This part joins a pool cleaner's body to the soft disc that slides over the pool floor, and lets water and debris up to 10 mm in between them. Heights count from the floor, and everything centres on the disc's vertical axis. The disc has a bore of 89.2 mm, lies from 8 to 11.5 mm up as far as 55 mm from the axis, slopes down beyond that to 3 mm from the floor, and must turn freely without riding up or dropping off. The body ends in a rigid octagonal flange, 107 mm across flats with its front flat 61.5 mm from the axis. Its underside is at 27.8 mm, and it is 4.25 mm thick on the centreline and 3.7 at the sides. The tube above it stays within 42 mm to each side and 40 behind; ahead it leans outwards, from 56 mm at the flange's top to 58 mm at a height of 37. A haul on the hose can lift the flange with 100 N while the disc sticks. The part rubs on vinyl liners in chlorinated water, and both neighbours must go on without fasteners; 30,000 a year.

It has to stretch over a rigid flange and be kind to a liner, so I mould it in TPU. The flange sits in a groove 3.4 mm high, which squeezes it by 0.3 to 0.85 mm. The lip above is 2.8 mm thick and covers 5 mm of the flange, 4 at the front: 100 N over some 350 mm of edge, 2.5 mm from the lip's root, bends it with about 0.55 MPa.

An 88 mm neck carries the disc. Eight sole pads, 110 mm across, lie 0.5 mm under it, and two blocks 0.7 mm above keep it down. Between the pads are seven slots of 20 by 8 mm and, at the rear, one of 36 by 13 mm for the 10 mm debris; there the soft disc has to lift. When the disc sticks, the 100 N hang on the pads. Their roots in the neck are together some 96 mm long and 2.7 mm thick, and a pull 7 mm further out bends them with about 6 MPa. TPU tears only at 30 MPa or more, but the pads will droop: this is the weak spot, and a pull with the disc held down must show that it stays on.

The lower mould half forms pads and slots, two slides form neck and blocks, and the lip strips off the upper half. Blocks and six of the pads are cored; the two pads beside the rear slot are too narrow.

The part in FreeCAD (millimetres):

```python
"""Foot pad. Z = 0 lies 3 mm above the floor; the rear is at -Y."""

import math
import FreeCAD as App
import Part
from FreeCAD import Vector

FILM = 3  # from the floor up to Z = 0, where the disc's underside lies outside its raised hub
HUB_RISE = 5
FOOT_FLAT, FOOT_H, FOOT_RIM_Z = 57, 31, 22
FOOT_FRONT = 65  # the front flat lies further out, under the leaning tube
FOOT_NECK_R, FOOT_BORE_R = 44, 41.2
SOLE_R, SOLE_T = 55, 4.5
TREAD_AT, TREAD_W, TREAD_L, TREAD_DEPTH = 48, 7, 9, 4.5
SOLE_SLOTS, SLOT_W, SLOT_H = 8, 20, FILM + HUB_RISE  # as high as the room under the disc's hub
REAR_SLOT_W, REAR_SLOT_H = 36, 13  # the soft hub lifts here, clear of both blocks; 1580 mm2 of intake in all
BLOCK_R, BLOCK_W, BLOCK_Z = 54, 18, 9.2
FLANGE_INSET, FLANGE_Z, FLANGE_T = 3.5, 24.8, 4.3
LIP_INSET, LIP_SQUEEZE = 8.5, 0.9

ORIGIN, UP = Vector(0, 0, 0), Vector(0, 0, 1)


def outline(*corners):
    """A closed wire through corners (point, corner radius)."""
    bends = []
    for i, (point, radius) in enumerate(corners):
        if not radius:
            bends.append((point,))
            continue
        back = (corners[i - 1][0] - point).normalize()
        ahead = (corners[(i + 1) % len(corners)][0] - point).normalize()
        half_angle = back.getAngle(ahead) / 2
        setback = radius / math.tan(half_angle)
        middle = point + (back + ahead).normalize() * (radius / math.sin(half_angle) - radius)
        bends.append((point + back * setback, middle, point + ahead * setback))
    edges = []
    for i, bend in enumerate(bends):
        if len(bend) == 3:
            edges.append(Part.Arc(*bend).toShape())
        edges.append(Part.LineSegment(bend[-1], bends[(i + 1) % len(bends)][0]).toShape())
    return Part.Wire(edges)


def revolved(*corners):
    """Half a section through (radius, height) or (radius, height, corner radius), revolved about Z."""
    wire = outline(*[(Vector(c[0], 0, c[1]), c[2] if len(c) == 3 else 0) for c in corners])
    return Part.Face(wire).revolve(ORIGIN, UP, 360)


def rectangle(width, length, radius, z):
    """A centred rectangle with rounded corners."""
    return outline(*[(Vector(x * width / 2, y * length / 2, z), radius) for x, y in ((1, -1), (1, 1), (-1, 1), (-1, -1))])


def core(width, length, radius, height, taper):
    """A rounded block from Z = 0 to height, which narrows by taper degrees on each side."""
    inset = abs(height) * math.tan(math.radians(taper))
    return Part.makeLoft([rectangle(width, length, radius, 0),
                          rectangle(width - 2 * inset, length - 2 * inset, radius - inset, height)], True, True)


def octagon(z, inset, front_inset=None, radius=3):
    """The foot's outline, drawn in by inset."""
    flat, front = FOOT_FLAT - inset, FOOT_FRONT - (inset if front_inset is None else front_inset)
    half, front_half = flat * math.tan(math.radians(22.5)), flat * math.sqrt(2) - front
    right = [(half, -flat), (flat, -half), (flat, half), (front_half, front)]
    left = [(-x, y) for x, y in reversed(right)]
    return outline(*[(Vector(x, y, z), radius) for x, y in right + left])


groove_top = FLANGE_Z + FLANGE_T - LIP_SQUEEZE
foot = Part.Face(octagon(FOOT_RIM_Z, 0, radius=5)).extrude(Vector(0, 0, FOOT_H - FOOT_RIM_Z))
foot = foot.makeFillet(3, [e for e in foot.Edges if e.CenterOfMass.z > FOOT_H - 0.01])
foot = foot.makeFillet(1.5, [e for e in foot.Edges if e.CenterOfMass.z < FOOT_RIM_Z + 0.01])
sole = revolved((0, -FILM), (SOLE_R - 0.2, -FILM, 2), (SOLE_R, SOLE_T - 0.3, 0.5), (FOOT_NECK_R, SOLE_T), (FOOT_NECK_R, FOOT_RIM_Z + 1), (0, FOOT_RIM_Z + 1))
foot = foot.fuse(sole).removeSplitter()

# Two blocks keep the disc down on the sole
blocks = Part.Face(rectangle(2 * BLOCK_R, BLOCK_W, 2, BLOCK_Z)).extrude(Vector(0, 0, FOOT_RIM_Z + 1 - BLOCK_Z))
foot = foot.fuse(blocks).removeSplitter()
bore = revolved((0, -FILM), (FOOT_BORE_R + 1, -FILM), (FOOT_BORE_R + 0.2, 1 - FILM), (FOOT_BORE_R, REAR_SLOT_H - FILM + 0.5), (FOOT_BORE_R + 0.4, FOOT_H), (0, FOOT_H))
foot = foot.cut(bore)

# The groove for the body's flange, under a lip with a lead-in
groove = Part.Face(octagon(FLANGE_Z, FLANGE_INSET)).extrude(Vector(0, 0, groove_top - FLANGE_Z))
foot = foot.cut(groove)
lip = Part.makeLoft([octagon(z, inset, front) for z, inset, front in
                     ((groove_top, LIP_INSET, LIP_INSET - 1), (groove_top + 1, LIP_INSET, LIP_INSET - 1), (FOOT_H, LIP_INSET - 1.5, LIP_INSET - 3))], True, True)
foot = foot.cut(lip)

# The blocks are cored from above
for side in (-1, 1):
    pocket = core(6, BLOCK_W - 7, 1.5, BLOCK_Z + 3.5 - FLANGE_Z, 1)
    pocket.translate(Vector(side * (BLOCK_R + FOOT_NECK_R - 4) / 2, 0, FLANGE_Z))
    foot = foot.cut(pocket)

# The sole's pads are cored from below; the two beside the rear slot are too narrow for it
pitch = 360 / SOLE_SLOTS
for k in range(SOLE_SLOTS - 2):
    pocket = core(TREAD_W, TREAD_L, 2, TREAD_DEPTH, 3)
    pocket.translate(Vector(TREAD_AT, 0, -FILM))
    pocket.rotate(ORIGIN, UP, (k + 1.5) * pitch - 90)
    foot = foot.cut(pocket)

# Water and dirt enter between the sole's pads, through the largest slot at the rear
for k in range(SOLE_SLOTS):
    half, roof = (SLOT_W / 2, SLOT_H - FILM) if k else (REAR_SLOT_W / 2, REAR_SLOT_H - FILM)
    corners = [(-half - 0.5, -FILM - 1), (half + 0.5, -FILM - 1), (half - 0.5, roof), (0.5 - half, roof)]
    section = Part.makePolygon([Vector(x, 0, z) for x, z in corners + corners[:1]])
    slot = Part.Face(section).extrude(Vector(0, -(SOLE_R + 1), 0))
    slot.rotate(ORIGIN, UP, k * pitch)
    foot = foot.cut(slot)

result = foot.removeSplitter()
Part.show(result)
```
